All eight strings of a mandolin pull on a metal tailpiece at the end of the body. This block sits behind it. Angles are taken round the tail from its middle, Z from the rim's top edge.

- The body's outside here has a radius of 115 mm. The two sides, 2.2 mm thick, stop 8° from the middle; the linings stop at 16°.
- Top and back are glued on at Z = 0 and Z = −36, flat for 22.5 mm from the tail.
- The tailpiece is 4 mm thick. Its three 3 × 20 mm wood screws sit at ±5.5°, Z = −12, and at 0°, Z = −27.
- A strap pin with a 1:20 taper enters 14 mm deep at 0°, Z = −16.5; it measures 7.2 mm at the body's face.
- A 4 mm dowel passes through 19 mm from the centre line on the treble side, 12 mm from the tail.
- The strings pull 785 N, 7.5 mm above the rim; the lowest screw sees about 155 N.
- 2,000 a year.

Every screw should bite in one piece of wood, not in the seam between two thin sides. The block therefore has a tongue that fills the gap between them, 32 mm wide and flush with the outside. The three screws and the strap pin all lie within it.

Behind the sides the block is 15 mm thick, 17.2 mm with the tongue. The screws reach 16 mm in, so nearly the whole depth holds them. The shoulders from 8° to 16° give each side a glue strip almost 16 mm wide.

It is mahogany, routed to outline, with the 2.1 mm screw pilots drilled in a jig. The router leaves the two inner corners beside the tongue rounded; they are cut square with a chisel, so that the ends of the sides close up to it. The strap pin's hole has the same taper as the pin and is 0.06 mm tighter, so the pin wedges when pushed home. The dowel's hole is 4.1 mm. The tongue shows on the outside and gets the satin varnish.

The model, in CadQuery:

```python
"""Tail block."""

import math

import cadquery as cq

TAIL_R = 115
SIDE_T = 2.2
RIM_H = 36  # sides, linings and blocks are level
TAIL_BLOCK_A, TAIL_BLOCK_T = 16, 15  # degrees of rim each side, and thickness
TONGUE_A = 8  # degrees each side: the tail block comes through between the sides and carries the tailpiece
DOWEL_HOLE = 4.1
DOWELS = [(19, 12), (19, 278)]
TAIL_PILOT_D = 2.1
FLANGE_T = 4
TAIL_SCREWS = [(-5.5, -12), (5.5, -12), (0, -27)]  # degrees round the tail, and height
PIN_D = 7.5
PIN_TAPER = 0.05
PIN_TIGHT = 0.06
PIN_Z = -16.5
PIN_STAND = 2


def pin_r(depth):
    """Radius of the strap pin, so far under its collar."""
    return (PIN_D - PIN_TAPER * depth) / 2


def rim_point(radius, angle):
    """A point so many degrees round the tail, about the centre of its curve."""
    a = math.radians(angle)
    return (radius * math.sin(a), TAIL_R - radius * math.cos(a))


def round_tail(angle, z):
    """A place on the tailpiece's flange, with Z pointing outward."""
    a = math.radians(angle)
    return cq.Plane(
        origin=(*rim_point(TAIL_R + FLANGE_T, angle), z),
        xDir=(math.cos(a), math.sin(a), 0),
        normal=(math.sin(a), -math.cos(a), 0),
    )


def rim_sector(angle, radius):
    """A piece of the rim, so many degrees each side, out to the radius."""
    inner = TAIL_R - SIDE_T - TAIL_BLOCK_T
    return (
        cq.Workplane("XY")
        .moveTo(*rim_point(inner, -angle))
        .lineTo(*rim_point(radius, -angle))
        .threePointArc(rim_point(radius, 0), rim_point(radius, angle))
        .lineTo(*rim_point(inner, angle))
        .threePointArc(rim_point(inner, 0), rim_point(inner, -angle))
        .close()
        .extrude(-RIM_H)
    )


TAIL_SCREW_AT = [round_tail(*screw) for screw in TAIL_SCREWS]
PIN_AT = round_tail(0, PIN_Z)
PIN_SEAT = PIN_AT.toWorldCoords((0, 0, PIN_STAND))

block = rim_sector(TAIL_BLOCK_A, TAIL_R - SIDE_T).union(rim_sector(TONGUE_A, TAIL_R))

for place in TAIL_SCREW_AT:
    block = block.cut(cq.Workplane(place).circle(TAIL_PILOT_D / 2).extrude(-25))

pin_hole = cq.Solid.makeCone(
    pin_r(0) - PIN_TIGHT / 2, pin_r(25) - PIN_TIGHT / 2, 25, pnt=PIN_SEAT, dir=PIN_AT.zDir * -1
)
block = block.cut(cq.Workplane(obj=pin_hole))

block = block.cut(
    cq.Workplane("XY").moveTo(*DOWELS[0]).circle(DOWEL_HOLE / 2).extrude(-RIM_H)
)

result = block
```
